Design the piston of a double-acting 7 bar air cylinder. Heights are from its lower stop face.
- Cylinder: 44.45 mm, hard anodised; flat floor below. Lower air enters at the floor's rim.
- Travel 18.83 mm between stops 36.83 mm apart. The upper stop is the floor of a recess in the cap, 35 mm across and 2.5 mm deep.
- Shaft: 12.66 mm, its end 8 mm up, with an M6 thread for an M6 x 10 cap screw. It is pulled with 998 N.
- O-rings: 39.34 x 2.62 mm to the cylinder, 12.42 x 1.78 mm to the shaft.
- Two guide rings: 41.35 mm bore, 44.4 mm outside, 1.9 mm wide.
- Ring magnet 40 x 25 x 3 mm for position sensors, kept by a 25 mm DIN 471 circlip.
- -30 to 150 °C, 400 a year.

The stops settle the height: 36.83 - 18.83 = 18 mm. Everything is round, so it is turned from 6061-T6 in two chuckings. It can stay bare, because at 44 mm across it clears the cylinder by 0.22 mm a side and only the guide rings and the O-ring touch.

The rings sit either side of the O-ring's groove, with 1 mm lands between the grooves. Above them a 24.8 mm hub centres the magnet, holds the circlip and runs up to the cap as the upper stop. Below, a 22 mm boss 0.5 mm high is the lower stop and keeps a gap under the rim for air to enter.

The shaft fits a 12.75 mm recess, with an O-ring groove that seals off the screw's hole. A 3.7 mm web carries the screw head: 998 / (3.14 x 10 x 3.7) = 9 MPa.

The model, in CadQuery:

```python
"""Piston."""

import cadquery as cq

BORE = 44.45
PLAY = 0.1  # a side, between the hub and the magnet
TURNED_CHAMFER = 0.3
PISTON_D = 44
STOP_D, STOP_H = 22, 0.5
LAND = 1
WEAR_GROOVE_D, WEAR_GROOVE_W = 41.3, 2
SEAL_GROOVE_D, SEAL_GROOVE_W = 40, 3.5
WEAR_GROOVES = (STOP_H + LAND, STOP_H + 3 * LAND + WEAR_GROOVE_W + SEAL_GROOVE_W)
SEAL_GROOVE = WEAR_GROOVES[0] + WEAR_GROOVE_W + LAND
MAGNET_SEAT = WEAR_GROOVES[1] + WEAR_GROOVE_W + LAND
MAGNET_BORE = 25
MAGNET_T = 3
HUB_D = MAGNET_BORE - 2 * PLAY
CLIP_GROOVE_D, CLIP_GROOVE_W = 23.9, 1.3  # DIN 471, 25 x 1.2
CLIP_GROOVE = MAGNET_SEAT + MAGNET_T
HUB_COLLAR = 1.7
PISTON_H = CLIP_GROOVE + CLIP_GROOVE_W + HUB_COLLAR
PILOT_D, PILOT_DEPTH = 12.75, 8  # takes the shaft's end
PILOT_GROOVE, PILOT_GROOVE_D, PILOT_GROOVE_W = 2.5, 15.5, 2.5
PISTON_CBORE_D, PISTON_CBORE_DEPTH = 11, 6.3
M6_CLEARANCE = 6.6


def cylinder(d, z, height):
    """A cylinder about the z axis, from z up."""
    return cq.Workplane("XY", origin=(0, 0, z)).circle(d / 2).extrude(height)


def groove(inner_d, outer_d, z, width):
    """A ring-shaped cutter about the z axis, from z up."""
    return (
        cq.Workplane("XY", origin=(0, 0, z))
        .circle(outer_d / 2)
        .circle(inner_d / 2)
        .extrude(width)
    )


head = cylinder(PISTON_D, STOP_H, MAGNET_SEAT - STOP_H).edges("%CIRCLE").chamfer(TURNED_CHAMFER)
hub = cylinder(HUB_D, STOP_H, PISTON_H - STOP_H).faces(">Z").edges().chamfer(TURNED_CHAMFER)
piston = cylinder(STOP_D, 0, STOP_H).union(head).union(hub)

for z in WEAR_GROOVES:
    piston = piston.cut(groove(WEAR_GROOVE_D, BORE, z, WEAR_GROOVE_W))
piston = piston.cut(groove(SEAL_GROOVE_D, BORE, SEAL_GROOVE, SEAL_GROOVE_W))
piston = piston.cut(groove(CLIP_GROOVE_D, BORE, CLIP_GROOVE, CLIP_GROOVE_W))

piston = (
    piston.faces(">Z")
    .workplane()
    .cboreHole(M6_CLEARANCE, PISTON_CBORE_D, PISTON_CBORE_DEPTH)
    .faces("<Z")
    .workplane()
    .hole(PILOT_D, PILOT_DEPTH)
    .faces("<Z")
    .edges(cq.selectors.RadiusNthSelector(0))
    .chamfer(TURNED_CHAMFER)
    .cut(cylinder(PILOT_GROOVE_D, PILOT_GROOVE, PILOT_GROOVE_W))
)

result = piston
```
